The motor drive on a robot joint's circuit board has to lose its heat to the cast bulkhead below, but a brake wheel turns in between. Datum: joint axis, z from the bulkhead's machined face.

- Board underside at z = 20. The hot area is 35 × 9 mm, centred at y = 29.5; a soft pad squeezed to 1.2 mm lies against it.
- Pins of the motor's plug stick out under the board round (0, 38.5).
- Brake wheel: radius 42.6 mm, z = 9.2 to 10.7. It has six spokes, 6.8 mm wide at radius 21 mm and 2.6 mm at their tips, and is open between them.
- Encoder disc: radius 23 mm, z = 17 to 17.6.
- Housing wall: 54 mm from the axis, with an opening toward +y that is at least 46 mm wide at these heights.
- Bulkhead threads: two M3 at (±7, 38.5).
- The wheel is in place before this part is fitted; the board follows.
- 9,000 pieces a year.

The heat has to go round the wheel's edge, so the part is a C that slides in from the side with the wheel in its mouth. One section serves along its whole length. That makes it an extrusion in 6063, sawn to 36 mm, with only a slot and two holes to mill.

The back is 3 mm thick, from y = 44 to 47. It clears the wheel by 1.4 mm, and its corners stay 50.3 mm from the axis, inside the wall. The top is also 3 mm thick, ends 1.2 mm under the board for the pad, and stops 1.5 mm short of the encoder disc. The foot is 2 mm thick.

A slot of 22 × 8 mm in the top lets the screws and their key through, past the wheel's spokes, to the foot, and gives the plug's pins room. It narrows the heat's path to 14 mm there. From pad to foot I get about 24 / (0.2 × 108) + 8 / (0.2 × 42) = 2 K per watt.

CAD program (build123d, mm):

```python
"""Heat bridge. z = 0 is the joint module's output face; the bulkhead's machined face lies at z = 81."""

from build123d import *

CLEARANCE = {3: 3.4, 4: 4.5}
WASHER = {3: (7, 0.5), 4: (9, 0.8)}
BOARD_T = 1.6
PLATE_T = 1.5
PIN_HEAD_T = 2.5
PIN_FREE = 0.7  # head under the star, brake off
READER_T = 1.5
MAGNET_GAP, MAGNET_SETTING = 0.4, 1  # over the reader; how far the ring can be set along its flat each way
BRIDGE_L, BRIDGE_WALL, BRIDGE_FOOT_T = 36, 3, 2
BRIDGE_NOSE, BRIDGE_TOE, BRIDGE_BACK = 24.5, 30, 47
BRIDGE_SCREW_X, BRIDGE_SCREW_Y, BRIDGE_SLOT = 7, 38.5, 8
BRIDGE_SCREWS = [(side * BRIDGE_SCREW_X, BRIDGE_SCREW_Y) for side in (1, -1)]
PAD_T = 1.2
TIE_HEAD = 4.4


class Module:
    """Sizes of a joint module, (large, small). z runs from the output face to the cap, and the branch points along +y."""

    def __init__(m, name, column):
        pick = lambda *sizes: sizes[column]
        m.NAME = name
        # Skin
        m.R = pick(58, 38.5)
        m.H = pick(66.2, 48)  # the branch's axis
        m.S = pick(68.5, 46.65)  # the branch's face
        m.FOOT = pick(7.6, 6.5)  # the housing's end; a spanner passes between it and the flange screws' washers
        m.RIM_Z, m.RIM_TILT = pick((104.5, 21), (76.5, 18))
        m.BLEND_SIDE, m.BLEND_CROTCH = pick((28, 6), (19, 4.5))
        m.CAP_Z, m.CAP_LEAN, m.CAP_ROUND = pick((136.5, 2.4, 8), (99, 1.2, 10))  # the third wrist's cap clears the forearm in every pose
        # Flange between modules
        m.FLANGE_T = pick(3, 2.5)
        m.PILOT_R, m.PILOT_L = pick((44, 5), (28, 4))
        m.M = pick(4, 3)
        m.SCREW_R, m.SCREW_L, m.THREAD = pick((50, 12, 9.5), (33, 10, 8))
        m.SCREWS = [side + a for side in (0, 180) for a in pick((-60, -30, 0, 30, 60), (-54, -18, 18, 54))]
        m.TWIST = pick(11, 13)  # from a keyhole's eye to its stop
        m.EYE_D = WASHER[m.M][0] + 0.5
        m.RING_R, m.RING_T = pick((54.6, 1), (36.6, 0.8))
        m.SEAM_W = m.FOOT - m.FLANGE_T
        m.RING_W = m.SEAM_W - 0.3
        m.DOG_Z, m.DOG_ANGLE = pick((-2.5, 270), (-2.3, 90))
        # Strain wave gear, sizes 25 and 14
        m.GEAR_R, m.GEAR_SCREW_R, m.GEAR_SCREWS, m.GEAR_SCREW_L = pick((55, 51, 12, 35), (35, 32, 8, 25))
        m.SPLINE_R, m.OUT_SCREW_R, m.OUT_SCREWS, m.OUT_SCREW_L = pick((42, 38.5, 16, 16), (25, 22, 12, 12))
        m.MESH_R = pick(32.3, 18)
        m.SPLINE_Z, m.RACE_Z, m.BRIM_Z, m.GEAR_TOP, m.SEAT = pick((8, 17, 34, 37, 39.5), (6, 13, 24, 26, 28))
        m.GEAR_THREAD = m.RACE_Z + m.GEAR_SCREW_L - m.SEAT + 1.2
        m.DOWEL_AT = (-m.GEAR_SCREW_R, 0)
        m.ROLLER, m.ROLLERS = pick((6, 36), (3.6, 36))
        m.OUT_RING, m.BRIM_RING, m.CORD = pick((67, 92, 1.2), (38, 56, 0.6))  # O-rings
        m.OUT_HEAD_Z = m.M + 0.4 - m.PILOT_L
        # Motor shaft, bearings and lip seal
        m.SHAFT_R, m.SHAFT_BORE_R = pick((15, 12), (8.5, 6))
        m.BEARING_R, m.BEARING_W, m.PRELOAD = pick((21, 7, 1.3), (13, 5, 1))
        m.PRELOAD_T, m.LIP_R = pick(0.7, 0.4), m.BEARING_R - 1.5
        m.CAM_R, m.CAM_TOP = m.SHAFT_R + 0.5, pick(20, 15)
        m.LAND_R = m.SHAFT_R + 1
        m.SEAL_R, m.SEAL_W, m.SEAL_HUB_R = pick((22.5, 6, 26), (13.5, 4, 16))
        m.TUBE_R, m.TUBE_WALL = pick((10, 1.5), (5, 1))
        m.STEADY_R, m.STEADY_W = pick((13.5, 4), (7.5, 4))
        m.SHAFT_Z = m.SPLINE_Z - m.BEARING_W
        m.PRELOAD_Z = m.SHAFT_Z - m.PRELOAD
        # Frameless motor
        m.STATOR_R, m.GAP_R, m.ROTOR_BORE_R = pick((42.5, 31.5, 17), (25, 17, 10))
        m.STACK, m.END_TURNS, m.SLOTS, m.POLES = pick((23, 5.5, 18, 20), (14, 4, 12, 14))
        m.STACK_Z = m.SEAT + 1.5 + m.END_TURNS
        m.STACK_TOP = m.STACK_Z + m.STACK
        m.CEILING = m.STACK_TOP + m.END_TURNS + 1.5
        m.REAR_Z = m.STACK_TOP + 3.5  # rear bearing
        m.LIP_Z = m.REAR_Z + m.BEARING_W
        m.LEAD_ANGLE, m.LEAD_W, m.LEAD_R = pick((120, 12, 43.5), (125, 8, 26.5))  # groove for the motor's leads, between two gear screws
        m.LEAD_Z = (m.STACK_TOP + m.CEILING) / 2
        # Inside of the housing
        m.ROOM_R, m.BARREL_R, m.POCKET_Z, m.DECK = pick((53.5, 46.8, 57.5, 81), (34.5, 28.8, 42.5, 57))
        m.HUB_R, m.HUB_TOP = pick((25, 84.5), (15.5, 59))
        m.BRANCH_FLOOR = pick(43, 27)
        m.POST_R = pick(46.5, 30)
        m.POSTS = pick((45, 135, 225, 315), (30, 150, 270))
        m.BOARD_POSTS = pick((34, 146, 236, 304), (45, 165, 285))  # of its own, so that no push on the cap reaches the encoders' readers
        m.RIBS = pick(((0, 32), (180, 32), *(((a + b) / 2, 19) for a, b in zip(m.POSTS, m.BOARD_POSTS))), ((22, 32), (157.5, 17), (277.5, 17)))  # angle, width
        m.LUGS = pick((20, 78, 102, 160, 250, 290), (55, 125, 220, 320))
        m.PIN_X = pick(47, 28.5)
        m.FEET = pick([(x, y) for x in (46, -46) for y in (11.5, -11.5)], [])  # the large wire plate has posts of its own
        # Board, wire plate and cap on their standoffs
        m.LOW_POST, m.PLATE_POST, m.CAP_POST = pick((20, 35, 45), (15, 27, 5))
        m.CAP_SCREW_L = pick(6, 5)
        m.BOARD_Z = m.DECK + m.LOW_POST
        m.BOARD_TOP = m.BOARD_Z + BOARD_T
        m.PLATE_Z = m.DECK + m.PLATE_POST
        m.POST_TOP = pick(m.DECK, m.PLATE_Z + PLATE_T) + m.CAP_POST
        m.BOARD_R, m.BOARD_BACK, m.BOARD_SIDE = pick((51, 42.5, 42.5), (33.6, 25, 34))
        m.PLUGS = {  # x, y, angle: 48 V and bus toward the shaft (J1, J3) and toward the branch (J2, J4), motor, brake, fused outlet for the wrists or the tool
            "J1": pick((-9, -36, 0), (-11, -19.25, 0)), "J3": pick((5, -38, 0), (10, -23, 0)),
            "J2": pick((24.5, 35, 90), (10.5, 19, 0)), "J4": pick((24, 24, 90), (0, 19.5, 270)),
            "J5": pick((0, BRIDGE_SCREW_Y, 0), (-8, 18, 90)), "J6": pick((31, -22, 0), (21, -13, 0)), "J7": pick((16, -36, 0), (-22, -7, 90))}
        m.LEADS = {"J1": pick(52, 31), "J2": pick(42, 27), "J3": pick(60, 36), "J4": pick(50, 23), "J5": pick(95, 72), "J6": pick(35, 22), "J7": pick(55, 37)}  # free lengths
        m.TIE_Z = pick(112, 77.3)  # the tie mount, on a flat of the wall over the branch
        m.GROMMET_HOLE, m.GROMMET_FLATS, m.GROMMET_D, m.GROMMET_LIP = pick((12, 10, 15, 1.8), (8, 6.6, 10.5, 1.5))  # the plugs pass the hole
        m.GROMMET_BORE, m.GROMMET_MOUTH = pick((2.4, 6.4), (1.8, 4))  # the bundles are 2.5 and 3.2, and 1.9 and 2.2 across
        m.SLEEVE_Z = PLATE_T + m.GROMMET_LIP
        m.GRIP_Z = m.PLATE_Z + m.SLEEVE_Z + TIE_HEAD / 2
        # Brake stack and encoders
        m.STAR_R, m.STAR_ROOT_R, m.STAR_T = pick((42.6, 21, 1.5), (26.1, 12, 1.2))
        m.SPOKE_ROOT, m.SPOKE_TIP = pick((6.8, 2.6), (4.2, 1.9))
        m.SHIM_R, m.SHIM_T, m.WAVE_H, m.WAVE_T = pick((21, 1, 1.4, 0.65), (12, 0.5, 0.8, 0.35))
        m.CLIP_T, m.GROOVE_R, m.CLIP_B, m.CLIP_LUG = pick((1.5, 14.3, 3.5, 5), (1, 8.1, 2.3, 3.8))  # DIN 471
        m.FLAT_X = pick(14.55, 8.15)  # two flats on the shaft drive the friction washers
        m.STAR_Z = pick(90.2, 62.4)
        m.FRICTION = (m.STAR_Z - m.SHIM_T, m.STAR_Z + m.STAR_T)
        m.WAVE_Z = m.FRICTION[0] - m.WAVE_H
        m.SHIM_Z = m.WAVE_Z - m.SHIM_T
        m.CLIPS = (m.SHIM_Z - m.CLIP_T, m.FRICTION[1] + m.SHIM_T)
        m.PIN_D, m.PIN_GUIDE, m.PIN_NECK_D, m.PIN_NECK, m.PIN_HEAD_D = pick((6, 15, 4, 27, 14), (4, 10, 2.8, 15, 9))
        m.HEAD_Z = m.STAR_Z - PIN_FREE - PIN_HEAD_T
        m.PIN_Z = m.HEAD_Z - m.PIN_NECK - m.PIN_GUIDE
        m.PIN_FLOOR, m.PIN_SPOT = m.PIN_Z - 1.5, pick(15, 12)
        m.SPRING_D, m.SPRING_WIRE, m.SPRING_COILS, m.SPRING_FITTED, m.SPRING_FREE = pick((8, 0.6, 4.5, 8, 13.5), (5.6, 0.35, 4, 5.5, 12))
        m.SPRING_Z, m.SPRING_SEAT = m.HEAD_Z - m.SPRING_FITTED, m.SPRING_D + 0.4
        m.SOLENOID_D, m.SOLENOID_L, m.PLUNGER_D, m.COIL_OHMS = pick((13, 22, 6, 50), (11, 18, 5, 96))
        m.DISC_Z, m.DISC_R, m.DISC_BORE_R = m.BOARD_Z - 3, pick(23, 17), m.SHAFT_R + 1.5
        m.SHAFT_TOP = m.DISC_Z + 1
        m.MAGNET_Z = m.BOARD_TOP + READER_T + MAGNET_GAP
        m.MAGNET_R, m.MAGNET_T, m.MAGNET_HUB_L = pick((17, 3, 5), (11.5, 1.5, 4.5))
        m.TUBE_Z, m.TUBE_TOP = 1 - m.PILOT_L, m.MAGNET_Z + m.MAGNET_T + m.MAGNET_HUB_L
        m.TUBE_FLAT_L = m.MAGNET_HUB_L + MAGNET_SETTING


LARGE = Module("Large", 0)


def bridge_corners():
    """y and z round the heat bridge's profile."""
    foot, top, inside = LARGE.DECK, LARGE.BOARD_Z - PAD_T, BRIDGE_BACK - BRIDGE_WALL
    return [(BRIDGE_TOE, foot), (BRIDGE_BACK, foot), (BRIDGE_BACK, top), (BRIDGE_NOSE, top), (BRIDGE_NOSE, top - BRIDGE_WALL), (inside, top - BRIDGE_WALL),
            (inside, foot + BRIDGE_FOOT_T), (BRIDGE_TOE, foot + BRIDGE_FOOT_T)]


with BuildPart() as bridge:
    with BuildSketch(Plane.YZ):
        Polygon(*bridge_corners(), align=None)
    extrude(amount=BRIDGE_L / 2, both=True)
    with BuildSketch(Plane.XY.offset(LARGE.BOARD_Z - PAD_T)):  # way for its screws, and room for the pins of the motor's plug
        with Locations((0, BRIDGE_SCREW_Y)):
            SlotCenterToCenter(2 * BRIDGE_SCREW_X, BRIDGE_SLOT)
    extrude(amount=-BRIDGE_WALL, mode=Mode.SUBTRACT)
    with Locations(BRIDGE_SCREWS):
        Hole(CLEARANCE[3] / 2, LARGE.BOARD_Z)

result = bridge.part
```
